At the outer end of a drone's arm, a housing must hold the navigation lamp and close the front of the motor's covers. Measure x from the rotor axis and z from the nozzle face. The side covers end at x = 42.8, where their section is 39 mm wide at z = 1, measured to the sharp corners before these are rounded to a radius of 11 mm, and 64 mm at z = 41.5; above that they form a bowl of 54 mm radius about the rotor axis, up to z = 60.5, under a motor rim at 60.8 that draws air from inside. The front cover screws, M3 at x = 37, z = 51.5, leave a 2 mm gap on each side between y = 23.5 and 25.5. The lens, 34 mm across with a 30 mm foot and an O-ring round it, seats at x = 60.5 on an axis at z = 25; its two bosses reach back to x = 58.7, 10.5 mm above and below that axis. A 31 mm circuit board is screwed to them from behind, and a rubber boot closes the space behind the board against hose jets. Yearly need: 1,500.

Two outlines have to meet in 20 mm: the covers' broad section at the seam and a round lamp at the front. A moulded PC-ABS shell can blend them. It parts at the seam, so both mould halves draw along x.

At the front, a ledge 1.8 mm thick with a 27 mm opening takes the lens on one side and the board on the other. The lens screws pull the two together across it, so the housing needs no lamp screws of its own. Behind the ledge stands a round well, 31.6 mm inside with a 1.2 mm wall. It surrounds the board and gives the boot a smooth bore to seal in.

Two ears reach back into the 2 mm gaps and are held by the cover screws. Side pins in the mould form their holes. The upper edge continues the bowl, with three air notches 3.2 mm deep.

The part in FreeCAD (millimetres):

```python
"""Lamp nose."""

import FreeCAD as App
import Part
from FreeCAD import Vector
import math

TUBE_Z = 25
WING_OUT = 23.5
CLEAR = {2.5: 2.7, 3: 3.4, 4: 4.5, 5: 5.5}  # clearance holes
WALL, SKIRT_R, SKIRT_TOP, CREASE_Z, BOWL_SLOPE = 1.8, 54, 60.5, 41.5, 30
SEAM_X = 43
KEEL_Z = 1
COLLAR_TOP = 53
HULL = (19.5, 32, 11)  # half width at the keel, half width at the crease, bilge radius
NOTCH_PITCH, NOTCH_ANGLE, NOTCH_DEPTH = 22.5, 10, 3.2  # air inlets
COVER_SCREW_X = 37
COVER_SCREW_Z = 51.5
EAR = 2
NOSE_END, NOSE_R, NOSE_TOP = 63.5, 20.5, 53
NOSE_ROWS = [(SEAM_X, 0, 0), (47, 0.07, 0.36), (51, 0.33, 0.65), (55, 0.66, 0.84), (59, 0.89, 0.94), (NOSE_END, 1, 1)]  # x, how round it is below and above
LENS_D = 34
LEDGE_BACK = 58.7
LEDGE_FRONT = 60.5
LEDGE_D = 27
WELL_D = 31.6
WELL_WALL = 1.2
WELL_BACK = 53.2


def tan(degrees):
    return math.tan(math.radians(degrees))


def polar(r, degrees):
    return r * math.cos(math.radians(degrees)), r * math.sin(math.radians(degrees))


def shape(points, radii=None):
    """A closed wire through points, with its corners rounded by radii."""
    count = len(points)
    radii = radii or [0] * count
    corners = []
    for i, (point, radius) in enumerate(zip(points, radii)):
        back = (points[i - 1] - point).normalize()
        on = (points[(i + 1) % count] - point).normalize()
        half = back.getAngle(on) / 2
        reach = radius / math.tan(half)
        middle = point + (back + on).normalize() * (radius / math.sin(half) - radius)
        corners.append((point + back * reach, middle, point + on * reach))
    edges = []
    for i, corner in enumerate(corners):
        if radii[i]:
            edges.append(Part.Arc(*corner).toShape())
        edges.append(Part.LineSegment(corner[2], corners[(i + 1) % count][0]).toShape())
    return Part.Wire(edges)


def box_outline(a0, a1, b0, b1):
    return [(a0, b0), (a1, b0), (a1, b1), (a0, b1)]


def across(x, points):
    """Points in the plane at x, from their y and z."""
    return [Vector(x, y, z) for y, z in points]


def ahead(x):
    """All the room in front of x."""
    return Part.makeBox(100, 200, 200, Vector(x, -100, -50))


def skirt(wall=0):
    """The round bowl under the motor; with wall, the room inside it."""
    r, top = SKIRT_R - wall, SKIRT_TOP + 40 * bool(wall)
    edge = CREASE_Z + wall * tan(45 - BOWL_SLOPE / 2)
    floor = edge - (r - 15) * tan(BOWL_SLOPE)
    points = across(0, [(0, floor), (15, floor), (r, edge), (r, top), (0, top)])
    profile = Part.Face(shape(points, [0, 0, 0 if wall else 1.2, 0, 0]))
    return profile.revolve(Vector(0, 0, 0), Vector(0, 0, 1), 360)


def hull_section(keel, shoulder, bilge):
    """Half of the hull's outline, on the -y side; keel and collar lean by 1 degree, for draft."""
    draft, top = tan(1), COLLAR_TOP + 0.5
    points = [(5, KEEL_Z - 5 * draft), (-keel, KEEL_Z + keel * draft), (-shoulder, CREASE_Z), (-shoulder, top - shoulder * draft), (5, top + 0.1)]
    return shape(across(0, points), [0, bilge, 0, 1.2, 0])


def notch_span(angle, part):
    return [polar(SKIRT_R, angle + way * NOTCH_ANGLE / 2)[part] for way in (-1, 1)]


def nose_section(x, low, high, wall=0):
    """The nose's outline at x: the hull's section, drawn toward the lamp's circle by low and high."""
    rim = hull_section(*HULL)
    centre = Vector(0, 0, TUBE_Z)
    half = []
    for angle in (-90, -72, -58, -47, -36, -22, -6, 10, 24, 40, 56, 73, 90):
        u, v = polar(1, angle)
        if angle < 30:
            ray = Part.makeLine(centre, Vector(0, -60 * u, TUBE_Z + 60 * v))
            full = (rim.distToShape(ray)[1][0][0] - centre).Length
        else:
            full = NOSE_TOP - TUBE_Z + 5.5 * ((90 - angle) / 50) ** 2
        share = low + (high - low) * min(max(v + 0.6, 0), 1)
        half.append(polar(full + (NOSE_R - full) * share - wall * (1 + 0.45 * u * (1 - share)), angle))
    points = [*half, *[(-y, z) for y, z in reversed(half[1:-1])]]
    curve = Part.BSplineCurve()
    curve.interpolate(
        Points=[Vector(x, y, TUBE_Z + z) for y, z in points],
        PeriodicFlag=True,
        Parameters=[float(i) for i in range(len(points) + 1)],
    )
    return Part.Wire([curve.toShape()])


def nose_room():
    """All that lies inside the nose, behind the lamp's ledge."""
    room = Part.makeLoft([nose_section(x - 0.6, low, high, WALL) for x, low, high in NOSE_ROWS], True, False, False, 8)
    room = room.cut(ahead(LEDGE_BACK))
    room = room.fuse(skirt(WALL))
    return room.common(ahead(SEAM_X - 0.3))


def nose_inlets():
    cuts = []
    for angle in (-NOTCH_PITCH, 0, NOTCH_PITCH):
        y0, y1 = notch_span(angle, 1)
        ends = []
        for x, grow in ((45, 0), (45 + 14, 14 * tan(3))):
            points = box_outline(y0 - grow, y1 + grow, SKIRT_TOP - NOTCH_DEPTH - grow, SKIRT_TOP + 3 + grow)
            ends.append(shape(across(x, points), [0.5 + grow] * 4))
        cuts.append(Part.makeLoft(ends, True, True))
    return cuts


def make_lamp_nose():
    nose = Part.makeLoft([nose_section(*row) for row in NOSE_ROWS], True, False, False, 8)
    nose = nose.makeFillet(1.5, [e for e in nose.Edges if e.BoundBox.XMin > NOSE_END - 0.1])
    nose = nose.fuse(skirt())
    nose = nose.common(ahead(SEAM_X + 0.1))
    nose = nose.cut(nose_room())
    for inlet in nose_inlets():
        nose = nose.cut(inlet)

    front = Vector(LEDGE_FRONT, 0, TUBE_Z)
    nose = nose.cut(Part.makeCone(LENS_D / 2 + 0.1, LENS_D / 2 + 0.2, 4, front, Vector(1, 0, 0)))
    nose = nose.cut(Part.makeCylinder(LEDGE_D / 2, 4, front, Vector(-1, 0, 0)))

    well = [(WELL_D / 2, LEDGE_BACK), (WELL_D / 2 + 0.1, WELL_BACK), (WELL_D / 2 + WELL_WALL - 0.1, WELL_BACK), (WELL_D / 2 + WELL_WALL, LEDGE_BACK)]
    profile = Part.Face(shape([Vector(x, r, TUBE_Z) for r, x in well]))
    nose = nose.fuse(profile.revolve(Vector(0, 0, TUBE_Z), Vector(1, 0, 0), 360))

    # held under the front cover screws
    bowl = Part.makeCylinder(SKIRT_R - WALL / 2, 2 * SKIRT_TOP, Vector(0, 0, -SKIRT_TOP))
    screws = Part.makeCylinder(CLEAR[3] / 2, 60, Vector(COVER_SCREW_X, -30, COVER_SCREW_Z), Vector(0, 1, 0))
    for side in (1, -1):
        ends = [(COVER_SCREW_X - 4.5, 0.1, 3.6), (48, -0.1, 4)]
        ear = Part.makeLoft([shape(across(x, box_outline(side * (WING_OUT + thin + 0.1), side * (WING_OUT + EAR - thin - 0.1), COVER_SCREW_Z - high, COVER_SCREW_Z + high))) for x, thin, high in ends], True, True)
        nose = nose.fuse(ear.common(bowl).cut(screws))
    return nose.removeSplitter()


result = make_lamp_nose()
Part.show(result)
```
